Design the piece that holds a drone's tail boom on its rear bulkhead. We need 40 a year.

- Bulkhead: flat rear face at y 309; four M4 bolts on an 88 mm square, centred on x 0, z 396.2. Their nuts go on from behind.
- Boom: carbon tube, 100 mm outside and 98 inside. Its axis passes through the bolts' centre and rises 1.7 degrees towards the tail.
- The boom stays in for good and must not turn, as the tail's angle depends on it.
- Load: 1.3 kg of boom and tail, centred 0.8 m behind the bulkhead, at 3 g, with 40 N of air load on the tail 1.0 m behind it: 70 N m.
- Leads run from the bulkhead into the boom.
- A battery lies below, with its top at z 338 up to y 403.
- The piece may reach y 420.

A square flange on a sleeve that leans 1.7 degrees is awkward to machine and simple to sinter, so it is PA12 and the lean is built in.

The sleeve takes the boom over 91 mm. Spread along that length, 70 N m is a couple of about 1,150 N, which suits a bonded joint. The bore is 100.5 mm, leaving 0.25 mm all round for adhesive, and the wall is 2.2 mm. The boom stops on a shoulder inside the flange, with a 94 mm opening for the leads.

Two 5 mm pins, one on each side, set the boom's rotation while the glue cures and back it up afterwards. Round bosses of 15 mm thicken the wall there.

The flange is 100 mm square and 8 mm thick. Its bolts stand 62 mm from the centre against the sleeve's 52.5 mm radius, so a 9 mm washer sits flat. The sleeve reaches a little lower than the flange, to about z 344, and clears the battery.

The model, in CadQuery:

```python
"""Boom socket. A closed sleeve on the rear frame, in which the boom is bonded and pinned."""

import math
import cadquery as cq

REAR_PLY = 9
REAR_FRAME_Y = 300
REAR_FACE = REAR_FRAME_Y + REAR_PLY
PIN_PLAY = 0.1
BOOM_Z = 387
BOOM_RISE = 1.7
BOOM_D = 100
BOOM_START = 313
SOCKET_BOLT, SOCKET_FLANGE, SOCKET_END, SOCKET_WALL, SOCKET_PLAY = 44, 8, 404, 2.2, 0.5
BOOM_PIN, BOOM_PIN_YS, BOOM_PIN_RS = (5, 8), (384, 1160), (54, 49.9)  # two pins clock the boom in its socket, and two the tail on the boom


def tan(degrees):
    return math.tan(math.radians(degrees))


CLEARANCE = {2: 2.4, 2.5: 2.9, 3: 3.4, 4: 4.5, 5: 5.5}
LEAD_IN = 0.5

SOCKET_Z = BOOM_Z + REAR_FACE * tan(BOOM_RISE)


def on_boom(part):
    """Move a part drawn along y onto the rising axis of the boom."""
    return part.rotate((0, 0, 0), (1, 0, 0), BOOM_RISE).translate((0, 0, BOOM_Z))


def cross_pin(diameter):
    """A bar across the boom, through both pins of the socket."""
    return (
        cq.Workplane("YZ")
        .center(BOOM_PIN_YS[0], 0)
        .circle(diameter / 2)
        .extrude(BOOM_PIN_RS[0], both=True)
    )


face = REAR_FACE
flange = (
    cq.Workplane("XZ", origin=(0, face, SOCKET_Z))
    .rect(2 * SOCKET_BOLT + 12, 2 * SOCKET_BOLT + 12)
    .extrude(-SOCKET_FLANGE)
    .edges("|Y")
    .fillet(6)
    .faces("<Y")
    .workplane(origin=(0, face, SOCKET_Z))
    .rarray(2 * SOCKET_BOLT, 2 * SOCKET_BOLT, 2, 2)
    .hole(CLEARANCE[4])
)

sleeve = (
    cq.Workplane("XZ", origin=(0, SOCKET_END, 0))
    .circle((BOOM_D + SOCKET_PLAY) / 2 + SOCKET_WALL)
    .extrude(SOCKET_END - face - 2)
    .union(cross_pin(3 * BOOM_PIN[0]))
)

# The seat of the boom with its lead-in, and the smaller bore through the flange
seat_r = (BOOM_D + SOCKET_PLAY) / 2
bore_r = (BOOM_D - 6) / 2
bore = (
    cq.Workplane("YZ")
    .polyline([
        (SOCKET_END - 110, 0),
        (SOCKET_END - 110, bore_r),
        (BOOM_START, bore_r),
        (BOOM_START, seat_r),
        (SOCKET_END - LEAD_IN, seat_r),
        (SOCKET_END, seat_r + LEAD_IN),
        (SOCKET_END, 0),
    ])
    .close()
    .revolve(360, (0, 0, 0), (1, 0, 0))
)

result = (
    flange
    .union(on_boom(sleeve))
    .cut(on_boom(bore))
    .cut(on_boom(cross_pin(BOOM_PIN[0] + PIN_PLAY)))
)
```
